Main body of a pluggable optical module; carries everything. Millimetres from rear tip (x), centreline (y), underside (z).
- Cage: section 18.35 x 8.5; roof stop x 4.2, recess 10.6 x 1.2 minimum; flaps catch at x 33.8, 125 N; sink on top. Head from x 52.4, below z 11.9.
- Cover: seam z 3, hooked at x 10.1; M1.6 screws at (55.7, ±5.9, 3), (27, ±6.6, 2.15).
- Board: 16.4 wide, top z 3.25, notches 3.2 wide at those second screws. Heat pads 12 x 3 x 0.5, squeezed to 0.4, at (18.7, ±6.7).
- Latch: 0.4 strip, outside y ±9.15, sunk 0.8 at the flaps, up to x 38.4, z 1.4–6.9; tip x 31.45–34, z 3.1–5.1; bridge x 65–72, underside z 10.7; slides 1.8.
- Springs: 1.6 x 6.5 from (46.9, ±7.55, 3.85).
- Port axis z 5.05: ferrule flange 7 x 3, thrust 12 N at x 53.7; gasket 8.3 x 4.4 x 1, with room to swell at x 56.9–58.5; socket collar 15 x 9.7, x 59.5–61.1, body 13.1 wide, side ribs 14.3.
- Label: 29.5 x 16.2 x 0.1, x 36.2.
- 200,000 yearly.

So many seats in one body call for a casting. I choose zinc, because it fills thin walls, and plate it with nickel. The roof is 0.8 mm, or 0.7 under the label and 0.65 over the port's mouth, under the latch bridge.

The inside narrows in steps, from 8.3 to 7.2 to 5.7 mm each side of the centre. This leaves metal behind the flap pockets and then behind the spring pockets. The flaps meet square shoulders at x 33.8, bevelled 0.3 mm at the edge so that a lifted flap rides off.

Two rails hang from the roof to 0.4 mm above the board and carry heat from the pads to the sink. Two bosses pass through the board's notches with 0.02 mm of play on each side along x, so they locate the board lengthwise and take the screws too. Across, the side walls hold it within 0.1 mm.

A solid wall at x 53.7 takes the ferrule's 12 N, with a way through it for the fibres. A groove traps the socket's collar in both directions. Two side cores form the hooks and grooves; the screw holes are drilled and tapped.

The model, in FreeCAD:

```python
"""Upper shell."""

import math
import FreeCAD as App
import Part
from FreeCAD import Vector

half, height, length, stop_x = 18.35 / 2, 8.5, 72, 4.2
shoulder_x = stop_x + 29.6
head_x = 52.6
ramp_end = 55
step_x = 65
head_top = 10.9
seam, edge_r, head_r, play, draft = 3, 0.3, 0.6, 0.1, 1
lip_under, lip_top, lip_hole_d, lip_hole_at = 5.8, 6.8, 2, (3.1, 6.3)
ear, ear_end, rebate_y, rebate_end = 0.7, 3.2, 6.8, 20.8
leg_x, hook_x, hook_z, hook_reach = 7.8, 10.1, 1.8, 1.1
label_x, label_l, label_w, label_t, label_r = 36.2, 29.5, 16.2, 0.1, 1
wall = 0.8
room_x = 8.8
room_half = 8.3
room_end = 52.4
room_steps = [(30.6, room_half), (45.4, 7.2), (room_end, 5.7)]  # where each width of the room ends, and its half
card_t = 1
card_z = 2.25
card_top, ledge_z = card_z + card_t, card_z - play
ledges, ledge_l, ledge_w = [(11.2, 7.8), (29.5, 7.8), (38, 7.05)], 2.4, 1.6
screw_d = 1.6
tap_drill = 1.25
thread_depth = 3.8
drill_depth = 4.4
head_screw_at = (55.7, 5.9)
boss_at = (27, 6.6)
notch_w = 3.2
boss_play = 0.02
screws = [(x, s * y, z) for (x, y), z in ((head_screw_at, seam), (boss_at, ledge_z)) for s in (-1, 1)]  # where the shells bear on each other
sheet = 0.4
arm_y = 8.95
arm_z = (1.4, 6.9)
tip_z = (3.1, 5.1)
bridge_top = 11.1
tip_x = 31.45
sink_x = 38.4
sink = 0.8
finger_x = 46.5
stroke = 1.8
shoulder_bevel = 0.3
finger_play = 0.3
spring_d = 1.6
spring_fitted = 6.5
spring_x, spring_y, spring_z = finger_x + sheet, 7.55, 3.85
groove_y = arm_y - sheet / 2 - play
nose_top = bridge_top - sheet - play
pocket_y, pocket_end = groove_y - sink, sink_x + stroke + 0.5
spring_room_x, spring_room_y = finger_x - finger_play, spring_y - spring_d / 2 - play
axis_z, port_half, port_h, notch_half, notch_h = 5.05, 6.75, 9.8, 7.3, 3.6
catch_x = 70.2
socket_x = 59.5
collar_l = 1.6
collar_half = 7.5
gasket_room = (56.9, 58.5)
gasket_wall = 1
gasket_gap = 0.8
ferrule_x = catch_x - 8.3
collar_end = socket_x + collar_l
bulkhead_x = socket_x - 2 * play
mt_w = 6.4
mt_h = 2.5
mt_l = 8
flange_w = 7
flange_h = 3
flange_share = 1 / 4
pin_y = 2.3
keeper_t = 0.2
seat_x, flange_end = ferrule_x - mt_l - keeper_t, ferrule_x - mt_l * (1 - flange_share) + play
top_pad_gap = 0.4
rail_y = 5.45


def sides(x, y):
    return [(x, -y), (x, y)]


def rounded(*corners):
    """A wire from corners: x, y and, where it is round, a radius."""
    points = [Vector(corner[0], corner[1], 0) for corner in corners]
    bends = []
    for i, (x, y, *r) in enumerate(corners):
        corner = points[i]
        if not any(r):
            bends.append((corner, None, corner))
            continue
        back = (points[i - 1] - corner).normalize()
        ahead = (points[(i + 1) % len(points)] - corner).normalize()
        angle = back.getAngle(ahead) / 2
        reach = r[0] / math.tan(angle)
        middle = corner + (back + ahead).normalize() * (r[0] / math.sin(angle) - r[0])
        bends.append((corner + back * reach, middle, corner + ahead * reach))
    edges = []
    for i, (start, middle, end) in enumerate(bends):
        edges.append(Part.LineSegment(bends[i - 1][2], start).toShape())
        if middle is not None:
            edges.append(Part.Arc(start, middle, end).toShape())
    return Part.Wire(edges)


def drafted(first, last):
    """The solid between two level plans, with flat walls and conical corners."""
    faces = [Part.Face(first), Part.Face(last)]
    for a, b in zip(first.Edges, last.Edges):
        a_start, a_end = a.valueAt(a.FirstParameter), a.valueAt(a.LastParameter)
        b_start, b_end = b.valueAt(b.FirstParameter), b.valueAt(b.LastParameter)
        if a.Curve.TypeId == "Part::GeomCircle":
            turn = math.degrees(a.LastParameter - a.FirstParameter)
            faces.append(Part.makeLine(a_start, b_start).revolve(a.Curve.Center, a.Curve.Axis, turn))
        else:
            faces.append(Part.Face(Part.makePolygon([a_start, a_end, b_end, b_start, a_start])))
    skin = Part.makeShell(faces)
    skin.sewShape()
    solid = Part.makeSolid(skin)
    if solid.Orientation == "Reversed":  # the skin faces inwards
        skin.reverse()
        solid = Part.makeSolid(skin)
    return solid


def block(xs, ys, zs, taper=0, r=0):
    """A pad or pocket over xs by ys, which narrows by its taper from the first of zs to the second."""
    (x0, x1), (y0, y1) = sorted(xs), sorted(ys)
    if not taper and not r:
        return Part.makeBox(x1 - x0, y1 - y0, zs[1] - zs[0], Vector(x0, y0, zs[0]))
    plans = []
    for z in zs:
        d = abs(z - zs[0]) * math.tan(math.radians(taper))
        corner_r = r - d if r else 0
        plan = rounded((x0 + d, y0 + d, corner_r), (x1 - d, y0 + d, corner_r), (x1 - d, y1 - d, corner_r), (x0 + d, y1 - d, corner_r))
        plans.append(plan.translated(Vector(0, 0, z)))
    return drafted(*plans)


def pocket(xs, y, zs, taper=draft, r=0):
    return block(xs, (-y, y), zs, taper, r)


def across(outline, y):
    """The solid of an outline in x and z, from y to -y."""
    face = Part.Face(outline).rotated(Vector(0, 0, 0), Vector(1, 0, 0), 90)
    return face.translated(Vector(0, y, 0)).extrude(Vector(0, -2 * y, 0))


def edges_in(shape, low, high):
    """The edges with their centres in the box from low to high."""
    box = App.BoundBox(*low, *high)
    return [edge for edge in shape.Edges if box.isInside(edge.CenterOfMass)]


def x_edges_in(shape, low, high):
    """Those of them that run along x."""
    return [
        edge for edge in edges_in(shape, low, high)
        if edge.Curve.TypeId == "Part::GeomLine" and abs(edge.Curve.Direction.x) > 1 - 1e-7
    ]


def stepped(x, inset=0):
    """The plan of the room in the shells, from x forward."""
    corners = []
    x, r = x + inset, 0.5 - inset
    for end, y in room_steps:
        corners += [(x, y - inset, r), (end - inset, y - inset, 0.5 - inset)]
        x, r = end - inset, 0.5 + inset  # the inner corners widen
    return rounded(*[(x, -y, r) for x, y, r in corners], *corners[::-1])


def room(z):
    """The room for the board, from the seam to z."""
    inset = (z - seam) * math.tan(math.radians(draft))
    solid = drafted(stepped(room_x).translated(Vector(0, 0, seam)), stepped(room_x, inset).translated(Vector(0, 0, z)))
    ceiling = max(solid.Faces, key=lambda face: face.CenterOfMass.z)
    return solid.makeFillet(0.4, ceiling.Edges)


def screw_boss():
    """About the board's top face. Its chamfered end passes the board's notch."""
    r, slope, above, below = notch_w / 2 - boss_play, math.tan(math.radians(draft)), height - wall + play - card_top, ledge_z - card_top
    points = [(0, below), (r - 0.2, below), (r + slope * (below + 0.2), below + 0.2), (r + slope * above, above), (0, above), (0, below)]
    face = Part.Face(Part.makePolygon([Vector(x, 0, z) for x, z in points]))
    return face.revolve(Vector(0, 0, 0), Vector(0, 0, 1), 360)


def side_groove():
    """Groove for the slider's arm, deepened into a pocket for the cage's latch flap. A lifted flap rides off over the shoulder's bevel."""
    outline = rounded((shoulder_x - 2 * shoulder_bevel, half), (shoulder_x, half - shoulder_bevel), (shoulder_x, pocket_y), (pocket_end, pocket_y),
                      (pocket_end, groove_y), (length, groove_y), (length, half))
    face = Part.Face(outline).translated(Vector(0, 0, arm_z[0] - play))
    return face.extrude(Vector(0, 0, arm_z[1] - arm_z[0] + 2 * play))


roof, toe, boss = height - wall, hook_x + hook_reach, screw_boss()
profile = rounded((0, lip_under, edge_r), (leg_x, lip_under, edge_r), (leg_x, 1), (room_x, 0), (toe, 0), (toe, hook_z - hook_reach), (hook_x, hook_z, head_r),
                  (hook_x, seam, edge_r), (step_x, seam), (step_x, head_top), (ramp_end, head_top), (head_x, height), (0, height))
shell = across(profile, half)
shell = shell.makeFillet(
    head_r, x_edges_in(shell, (ramp_end, -half - play, head_top - play), (step_x, half + play, head_top + play))
)
rims = edges_in(shell, (1, -half - play, height - play), (ramp_end, half + play, head_top))
shell = shell.makeFillet(edge_r, [edge for edge in rims if abs(abs(edge.CenterOfMass.y) - half) < 0.001])
shell = shell.makeFillet(
    2 * play,
    edges_in(shell, (step_x - play, -half - play, head_top - head_r + play), (step_x + play, half + play, head_top + play)),
)

# nose, under the slider's bridge
nose = across(rounded((step_x, seam), (length - play, seam), (length, nose_top), (step_x, nose_top)), groove_y)
shell = shell.fuse(nose).removeSplitter()
shell = shell.makeFillet(head_r, x_edges_in(shell, (step_x, -half, nose_top - play), (length, half, nose_top + play)))

for cutter in (
    pocket((leg_x, toe), room_half, (0, seam), taper=0),  # between the hooks
    pocket((leg_x, hook_x), room_half, (seam, card_top + 2 * play), taper=0),  # slot for the card
    room(roof),
    block((stop_x + 1, leg_x - 0.001), (-room_half, rebate_y - wall), (lip_under - edge_r, roof), draft, 0.5),  # cores the lip out
):
    shell = shell.cut(cutter).removeSplitter()
shell = shell.fuse(
    block((room_x - play, rebate_end + wall), (rebate_y - wall, room_half + play), (lip_top - wall, roof + play))  # wall under the rebate
).removeSplitter()
for x, y in [at for ledge in ledges for at in sides(*ledge)]:
    shell = shell.fuse(
        block((x - ledge_l / 2, x + ledge_l / 2), (y - ledge_w / 2, y + ledge_w / 2), (card_top, roof + play), taper=-draft, r=0.5)
    ).removeSplitter()
for s in (-1, 1):  # heat rails
    shell = shell.fuse(
        block((ledges[0][0] + 0.3, room_steps[0][0] + 0.5), (s * rail_y, s * groove_y), (card_top + top_pad_gap, roof + play), taper=-draft, r=0.5)
    ).removeSplitter()
shell = shell.makeFillet(0.4, x_edges_in(shell, (hook_x, -rail_y, roof - 0.01), (shoulder_x, rail_y, roof + 0.01)))
for x, y in sides(*boss_at):
    shell = shell.fuse(boss.translated(Vector(x, y, card_top))).removeSplitter()

groove = side_groove()
cutters = [
    pocket((0, stop_x), half - ear, (lip_top, height), taper=0),  # recess for the cage's stop
    block((ear_end, rebate_end), (rebate_y, half), (lip_top, height)),
    Part.makeCylinder(lip_hole_d / 2, height, Vector(*lip_hole_at, 0)),
    pocket((label_x - label_l / 2 - play, label_x + label_l / 2 + play), label_w / 2 + play, (height, height - label_t), r=label_r),
    groove,
    groove.mirror(Vector(0, 0, 0), Vector(0, 1, 0)),
]
for s in (-1, 1):
    cutters += [
        block((tip_x - 1.5 * play, shoulder_x), (s * pocket_y, s * half), (seam, tip_z[1] + 2 * play)),  # slot for the arm's tip
        block((spring_room_x, spring_x + spring_fitted), (s * spring_room_y, s * half), (seam, spring_z + spring_d / 2 + play)),  # spring pocket, covered by the arm
    ]

cutters += [
    pocket((room_end - 1, seat_x + 1), pin_y + 0.5, (seam, axis_z + 0.5)),  # way for ribbon and pin heads
    pocket((seat_x - 0.02, flange_end), flange_w / 2 + play, (seam, axis_z + flange_h / 2 + play), taper=draft / 2),  # seat that bears the plug's spring
    pocket((seat_x - 0.3, flange_end + 0.3), flange_w / 2 + 0.4, (seam, seam + 0.35), taper=45),  # its lead-in
    pocket((seat_x + 0.6, flange_end), flange_w / 2, (axis_z, height), taper=2 * draft, r=0.4),  # cores the head out
    pocket((seat_x + 1, bulkhead_x + 1), mt_w / 2 + play, (seam, axis_z + mt_h / 2 + play / 2)),  # way for the ferrule
    pocket(gasket_room, mt_w / 2 + gasket_gap + play / 2, (seam, axis_z + mt_h / 2 + gasket_gap)),  # the cover presses the gasket in here
]
# its lead-in
lead_half = mt_w / 2 + gasket_wall + 0.2
lead_top = lead_half - 0.8 / math.tan(math.radians(60))
lead = [(-lead_half, 0), (lead_half, 0), (lead_top, 0.8), (-lead_top, 0.8), (-lead_half, 0)]
lead_face = Part.Face(Part.makePolygon([Vector(gasket_room[0] + play / 2, y, seam + z) for y, z in lead]))
cutters.append(lead_face.extrude(Vector(gasket_room[1] - gasket_room[0] - play, 0, 0)))

# The room for the receptacle. Its collar stops it both ways.
port_top = axis_z + port_h / 2
cutters += [
    pocket((socket_x, length + 1), port_half, (seam, port_top)),
    pocket((bulkhead_x, collar_end + 1.5 * play), collar_half + 2.5 * play, (seam, port_top)),
    pocket((socket_x, collar_end + play), 2, (seam, port_top + 2 * play)),  # clears the receptacle's gate
    pocket((collar_end, length + 1), notch_half, (seam, axis_z + notch_h / 2)),  # for the receptacle's side ribs
]
for at in screws:  # M1.6
    for d, depth in ((screw_d, thread_depth), (tap_drill, drill_depth)):
        cutters.append(Part.makeCylinder(d / 2, depth, Vector(*at)))
for cutter in cutters:
    shell = shell.cut(cutter).removeSplitter()

result = shell
Part.show(result)
```
